- Left or right side of the rectangular steel rim under a table slab, in full view of people walking past.
- The rim measures 1220 × 650 mm outside; this member forms a 650 mm side.
- At each corner it meets a front or rear member of 40 mm square tube at a right angle, and is welded to it. Tops are level, to bear the slab.
- The slab overhangs the rim by 15 mm.
- A parallel joist stands inside, its near side 50 mm in from the rim's outside.
- Someone may lean on the table's edge with 500 N, halfway between the corners.
- Hands and clothing brush along it. Rooms are dry.
- Quantity: 720 a year.

The corners decide the ends. A square cut would leave an open tube end showing at the side or the front, which then needs a cap. I cut both ends at 45°, so the members close each other and the weld runs round a mitre. The long side is 650 mm and the short side 570 mm.

The section follows the members it meets: 40 × 40 × 2 mm S235 tube, which leaves 10 mm to the joist inside. With 500 N in the middle and the corners taken as hinges, the stress is 500 × 650 / 4 / 3,540 = 23 MPa and the sag 0.19 mm.

The tube's 3 mm corner radius is kind to hands. Both cuts are made on the saw, and the piece fits left or right by turning it round.

The model, in CadQuery:

```python
"""Side rim."""

import cadquery as cq

TUBE, TUBE_WALL, TUBE_R = 40, 2, 3
HALF = TUBE / 2
RIM_D = 650
SIDES = (-1, 1)


def rounded(length, size, r):
    return cq.Workplane("XY").box(length, size, size).edges("|X").fillet(r)


def tube(length, mitres=(), size=TUBE):
    """Square tube along x, about its middle; mitres: the ends that are cut back at 45 degrees towards +y."""
    body = rounded(length, size, TUBE_R).cut(
        rounded(length, size - 2 * TUBE_WALL, TUBE_R - TUBE_WALL)
    )
    for s in mitres:
        body = body.cut(
            cq.Workplane("XY")
            .polyline([
                (s * (length / 2 + HALF), -TUBE),
                (s * (length / 2 + HALF), TUBE),
                (s * (length / 2 - 3 * HALF), TUBE),
            ])
            .close()
            .extrude(TUBE, both=True)
        )
    return body


length = RIM_D
mitres = SIDES

result = tube(length, mitres)
```
